Job: soften the end stop of a tipping stool seat.

Datum is the top edge of a steel cup's upright wall. The wall is 3.04 mm thick, 138 mm across the outside, and straight for at least 15 mm down. Above it, a flat steel plate tips in any direction about a point on the axis, 40.7 mm above the datum. Level, the plate's underside is 12.7 mm above the datum. It must come to rest at about 8 degrees, when it is 2.7 mm above the wall's edge on the low side.

The plate may press with up to 2.2 kN on that side. There is free room from 50 to 75 mm radius. The part has to stay on without help while the joint is being assembled and for years of tipping afterwards. We build 50,000 stools a year, with one in each.

Since the seat can tip any way, the buffer is a full ring that caps the wall's edge. It is injection-moulded in TPU of 90 Shore A, hard enough for a short stop and still quiet.

The cap is 3.5 mm thick above the edge. The plate touches it at about 7.4 degrees and squeezes it by 0.8 mm, which leaves the 2.7 mm asked for at 8 degrees.

Two lips reach 6 mm down the wall, inside and outside. The groove between them is 0.2 mm tight on each face, 2.64 mm for a 3.04 mm wall, so the ring grips without glue and is simply pushed on. The lips are 2 mm thick at their open ends. Their outer faces lean inwards towards the top for draft, and the upper edges are rounded by 2 mm. The ring spans 64 to 71 mm radius, inside the free room.

The model, in FreeCAD:

```python
"""Buffer."""

from math import radians, tan

import FreeCAD as App
import Part
from FreeCAD import Vector

DRAFT = 1.5
SHEET = 3.04  # 11 gauge
BUFFER_T = 3.5
BUFFER_WALL = 2
BUFFER_GRIP = 6
BUFFER_TIGHT = 0.2
LID_R = 69


def lean(height, angle=DRAFT):
    return height * tan(radians(angle))


def circles_at(shape, z):
    return [
        e for e in shape.Edges
        if isinstance(e.Curve, Part.Circle) and abs(e.Curve.Center.z - z) < 1e-5
    ]


inner, outer = LID_R - SHEET + BUFFER_TIGHT, LID_R - BUFFER_TIGHT

bottom = Vector(0, 0, -BUFFER_GRIP)
height = BUFFER_GRIP + BUFFER_T

body = Part.makeCone(
    outer + BUFFER_WALL, outer + BUFFER_WALL - lean(BUFFER_GRIP), height, bottom
)
bore = Part.makeCone(
    inner - BUFFER_WALL, inner - BUFFER_WALL + lean(BUFFER_GRIP), height, bottom
)
groove = Part.makeCylinder(outer, BUFFER_GRIP, bottom).cut(
    Part.makeCylinder(inner, BUFFER_GRIP, bottom)
)

ring = body.cut(bore).cut(groove)
ring = ring.makeFillet(0.5, circles_at(ring, 0))
ring = ring.makeFillet(2, circles_at(ring, BUFFER_T))

result = ring
Part.show(result)
```
